Battery tabs and wiring at up to 27.6 V lie close to a steel tray floor and a steel lid. Both surfaces need an insulating layer that stays put when batteries are changed.
- Datum: middle of the tray. The floor is 227.2 mm (x) by 304.4 mm (y) between walls, with a 1.2 mm radius at their foot.
- Steel lips, 1.2 mm thick and 28 mm long in y, stand up from the floor. Their middles are at x −96.2, 0.6 and 17.4, each at y −117.9, −65.9, 33.9 and 85.9.
- The lid has lips at the same places, pointing down.
- Batteries of 2.65 kg rest on it. Up to 0.5 mm of height is free.
- 5 to 40 °C, flame-retardant.
- Two per module, 2,000 a year.

Flame-retardant polycarbonate film of 0.5 mm uses the height allowed, insulates far beyond 27.6 V and resists the edges of a battery being slid about. Adhesive on one face holds it without fasteners, which would pierce the insulation.

The sheet is 223.2 x 300.4 mm, so it ends 2 mm from each wall and lies flat inside the 1.2 mm radius. Twelve slots drop over the lips with 0.8 mm all round, enough for placing it by hand. Outer corners are rounded to 4 mm, so they do not start to peel.

A steel-rule die cuts outline and slots in one stroke. The slot pattern is not symmetrical and the lid's copy sticks upwards, so that copy is cut with the film turned over.

CAD program (FreeCAD, mm):

```python
"""Liner."""

import FreeCAD as App
import Part
from FreeCAD import Vector

T = 1.2
MID, BEND, ROUND = T / 2, 2 * T, 4  # middle of the sheet, outside radius of a bend, punched corners
BATTERY = (94, 151, 65)
CHANNEL, PLAY, LINER_T = 18, 0.8, 0.5  # batteries vary by 1
ROW = BATTERY[0] + 2 * PLAY  # each row of batteries has its wiring channel on its left (-x)
TRAY_X, TRAY_L = CHANNEL + ROW + T, 2 * BATTERY[1] + 3 * PLAY
DIVIDER_L = 28
DIVIDER_Y = (-42, 10)
BOTH = (-1, 1)
MIDDLES = [e * (BATTERY[1] + PLAY) / 2 for e in BOTH]
DIVIDERS = [(x, s, middle + y) for x, s in ((-ROW, 1), (0, -1), (CHANNEL, 1)) for middle in MIDDLES for y in DIVIDER_Y]  # s: the side of the battery


def rounded_plate(x, y, width, length, radius):
    box = Part.makeBox(width, length, LINER_T, Vector(x - width / 2, y - length / 2, 0))
    upright = [e for e in box.Edges if abs(e.tangentAt(e.FirstParameter).z) > 0.9]
    return box.makeFillet(radius, upright)


slots = [rounded_plate(x - s * MID, y, T + 2 * PLAY, DIVIDER_L + 2 * PLAY, 1) for x, s, y in DIVIDERS]

liner = rounded_plate(0, 0, 2 * (TRAY_X - BEND - PLAY), TRAY_L - 2 * (T + PLAY), ROUND).cut(slots)

result = liner
Part.show(result)
```
